The pawl makes a toothed sleeve turn when it is pushed inward, and lets it slip outward. It is part of a brake's wear adjuster. Heights are from the sleeve's axis.

- Sleeve: 21.7 mm across, 30 left-hand helical saw teeth, 0.7 mm deep, pitch 2.4 mm along the axis, lead angle 47.5 degrees. One flank is steep; the other is a 30 degree ramp.
- Guide: an egg-shaped pocket, 13 mm long along the sleeve, end radii 5 and 3.3 mm, wide end inward, top at 17.5 mm.
- Stop above: a flat face at 20 mm with a 9.5 mm hole.
- Spring in that hole: 7.5 mm across, 12.5 mm free, upper end at 26.5 mm. About 15 N is wanted when seated.
- A steel stem, 5.05 mm across, must be fixed in the back, to lift the pawl clear by hand with 20 N.
- Inward push: about 70 N, greased.

The adjuster sells 50,000 a year, with one pawl in each.

Slanted teeth on the end of an egg-shaped block would take several milling set-ups. At 50,000 a year, metal injection moulding forms teeth, outline and stem hole at once. The steel is 16MnCr5, with the teeth case-hardened against wear.

The outline follows the pocket with 0.3 mm of play and 0.5 degrees of draft. The egg enters one way only, so the steep flanks can't face the wrong way, and it can't turn under load. Its wide end takes the push.

The teeth are the sleeve's form laid out flat, which a mould can release. They have 0.15 mm of play at the steep flanks and 0.1 mm at the roots, so the pawl seats fully.

The back lies at 18.5 mm. That compresses the spring by 4.5 mm and leaves 1.5 mm of lift, twice the depth of the teeth. The stem is pressed into a 5 mm hole, 5 mm deep.

CAD program (CadQuery, mm):

```python
"""Pawl."""

from math import asin, atan2, cos, degrees, pi, radians, sin, tan
import cadquery as cq

SLEEVE_BORE = 22
POCKET_L = 13
POCKET_R = 5
POCKET_TIP_R = 3.3
LOOSE = 0.3
SLEEVE_D = SLEEVE_BORE - LOOSE
STARTS = 30
SAW_PITCH = 2.4
SAW_DEPTH, SAW_LAND, SAW_FLANK, RAMP, RAMP_DEPTH = 0.7, 0.55, 3, 30, 0.45
PAWL_BACK = 18.5
STEM_D = 5
STEM_DEPTH = 5


def polar(r, angle):
    return cq.Vector(r * cos(radians(angle)), r * sin(radians(angle)), 0)


def pawl_outline(plane, play=0):
    """The pawl's pocket; its wide end takes the sleeve's push."""
    lean = asin((POCKET_R - POCKET_TIP_R) / (POCKET_L - POCKET_R - POCKET_TIP_R))
    wide_x, wide_r = POCKET_R - POCKET_L / 2, POCKET_R - play / 2
    narrow_x, narrow_r = POCKET_L / 2 - POCKET_TIP_R, POCKET_TIP_R - play / 2
    wide = (wide_x + wide_r * sin(lean), wide_r * cos(lean))
    narrow = (narrow_x + narrow_r * sin(lean), narrow_r * cos(lean))
    return (
        cq.Workplane(plane)
        .moveTo(*wide)
        .threePointArc((wide_x - wide_r, 0), (wide[0], -wide[1]))
        .lineTo(narrow[0], -narrow[1])
        .threePointArc((narrow_x + narrow_r, 0), narrow)
        .close()
    )


def saw_tooth():
    """One pitch of the ratchet as (place, radius): root land, steep flank, tip land, and the ramp with a relief at its foot."""
    root, tip, steep = SLEEVE_D / 2 - SAW_DEPTH, SLEEVE_D / 2, tan(radians(SAW_FLANK))
    foot = SAW_PITCH - (SAW_DEPTH - RAMP_DEPTH) * steep
    crest = foot - RAMP_DEPTH / tan(radians(RAMP))
    return [(0, root), (crest - SAW_LAND - SAW_DEPTH * steep, root), (crest - SAW_LAND, tip), (crest, tip), (foot, tip - RAMP_DEPTH), (SAW_PITCH, root)]


SAW_ANGLE = degrees(atan2(STARTS * SAW_PITCH, pi * (SLEEVE_D - SAW_DEPTH)))


def pawl_teeth():
    """What lies before the pawl's face: the sleeve's teeth, unrolled, with their ramps run down to the root."""
    shift, lift = -0.15, 0.1  # play at the steep flanks and at the roots
    _, root, tip, crest, *_ = saw_tooth()
    tooth = [root, tip, crest, (crest[0] + SAW_DEPTH / tan(radians(RAMP)), root[1])]
    teeth = [(k * SAW_PITCH + at + shift, r + lift) for k in range(-6, 6) for at, r in tooth]
    profile = [(teeth[0][0], 5), *teeth, (teeth[-1][0], 5)]
    reach = polar(POCKET_L, 90 - SAW_ANGLE)
    outline = cq.Wire.makePolygon([cq.Vector(x, 0, z) - reach for x, z in profile], close=True)
    return cq.Workplane(obj=cq.Solid.extrudeLinear(outline, [], reach * 2))


back = cq.Plane(origin=(0, 0, PAWL_BACK), xDir=(1, 0, 0), normal=(0, 0, -1))

result = (
    pawl_outline(back, LOOSE)
    .extrude(PAWL_BACK - (SLEEVE_D / 2 - 1), taper=0.5)
    .cut(pawl_teeth())
    .faces(">Z")
    .workplane(origin=(0, 0, PAWL_BACK))
    .hole(STEM_D, STEM_DEPTH)
)
```
